Hold the 30 mm aluminium tail boom of a small helicopter between two side plates that stand 80 mm apart, at two places 114 mm apart along the boom. The boom must slide when loosened, because that tensions the belt inside it, and then stay put. From the boom's axis, each side plate has 4.5 mm holes 22 and 31 mm below and an 8 mm hole for a hex key 23 mm above; the tail's thrust of 29 N, 1,190 mm behind the front clamp, loads the rear one with about 300 N sideways, in spray and dust, and 300 clamps are needed a year.

Sliding and gripping call for a split ring. I mill it from a 14 mm thick block of 6061-T6, since its whole outline can be cut from one side; the side holes follow in a jig. It is black anodised.

The 30 mm bore has 4 mm of wall at its sides. A 3 mm slit opens it at the top, between two ears, and an M4 screw 23 mm up draws them together, in line with the key holes. One ear is drilled 4.5 mm and the other tapped, so no nut has to be held between the plates.

Below the ring, two feet reach out to the plates, 40 mm to each side. Each has two M4 threads 11 mm deep, at 22 and 31 mm. The feet take the 300 N straight into the plates, and the pair of screws stops the clamp from rocking. The slit is away from the feet, so tightening doesn't pull on the plates. Hollow corners have a radius of at least 3.5 mm for the cutter.

The model, in build123d:

```python
"""Boom clamp."""

from build123d import *

PITCH = {2.5: 0.45, 3: 0.5, 4: 0.7, 5: 0.8, 6: 1, 8: 1.25}
CLEAR = {3: 3.4, 4: 4.5, 5: 5.5, 6: 6.6}
GAP = 80
HALF = GAP / 2
BOOM_D = 30
CLAMP_T, CLAMP_D, CLAMP_SCREWS, PINCH_R, SLIT = 14, 38, (-31, -22), 23, 3
EAR_W = 14
X = Vector(1, 0, 0)
Z = Vector(0, 0, 1)
CUT = Mode.SUBTRACT


def block(xs, ys, zs, mode=Mode.ADD):
    with Locations((sum(xs) / 2, sum(ys) / 2, sum(zs) / 2)):
        Box(abs(xs[1] - xs[0]), abs(ys[1] - ys[0]), abs(zs[1] - zs[0]), mode=mode)


def cylinder(at, way, d, length):
    return Solid.make_cylinder(d / 2, length, Plane(Vector(at), z_dir=way))


def hole(at, way, d, depth):
    add(cylinder(at, way, d, depth), mode=CUT)


def tapped(at, way, d, depth):
    """A blind thread with its tapping hole."""
    add([cylinder(at, way, d, depth), cylinder(at, way, round((d - PITCH[d]) * 20) / 20, depth + 2 * PITCH[d])], mode=CUT)


def outline(corners):
    """A face through corners (x, y) or (x, y, radius)."""
    with BuildSketch() as face:
        Polygon(*[c[:2] for c in corners], align=None)
        for c in corners:
            if len(c) > 2 and c[2]:
                fillet(face.vertices().sort_by_distance((c[0], c[1], 0))[0], c[2])
    found = face.sketch.face()
    return found if found.normal_at().Z > 0 else -found


def prism(face, start, end, plane=Plane.XY, mode=Mode.ADD):
    extrude(plane.offset(start) * face, amount=end - start, dir=plane.z_dir, mode=mode)


def oblong(xs, ys, radius):
    return outline([(xs[0], ys[0], radius), (xs[1], ys[0], radius), (xs[1], ys[1], radius), (xs[0], ys[1], radius)])


def blended(face, radius):
    """The face with its hollow corners rounded for the cutter."""
    ends = [(e @ t, (e % t) * (1 - 2 * t)) for e in face.edges() for t in (0, 1)]
    between = lambda v: sum((way for at, way in ends if (at - Vector(v)).length < 0.001), Vector())
    return face.fillet_2d(radius, [v for v in face.vertices() if between(v).length > 0.05 and not face.is_inside(Vector(v) + between(v) * 0.05)])


low, high = CLAMP_SCREWS[0] - 5, CLAMP_SCREWS[1] + 5
with BuildSketch() as plan:
    Circle(CLAMP_D / 2)
    add(oblong((-EAR_W / 2 - 2, EAR_W / 2 + 2), (0, PINCH_R + 5), 2))
    add(outline([(-HALF, low, 1.5), (-24, low, 2), (-17, -27, 5), (17, -27, 5), (24, low, 2), (HALF, low, 1.5), (HALF, high, 1.5), (15, high), (15, 0), (-15, 0), (-15, high), (-HALF, high, 1.5)]))
with BuildPart() as clamp:
    prism(blended(plan.sketch.face(), 3.5), -CLAMP_T / 2, CLAMP_T / 2)
    hole((0, 0, -CLAMP_T / 2), Z, BOOM_D, CLAMP_T)
    block((-SLIT / 2, SLIT / 2), (0, 40), (-CLAMP_T, CLAMP_T), CUT)
    hole((0, PINCH_R, 0), X, CLEAR[4], 20)
    hole((0, PINCH_R, 0), -X, 4, 20)
    for s in (-1, 1):
        for y in CLAMP_SCREWS:
            tapped((s * HALF, y, 0), -X * s, 4, 11)

result = clamp.part
```
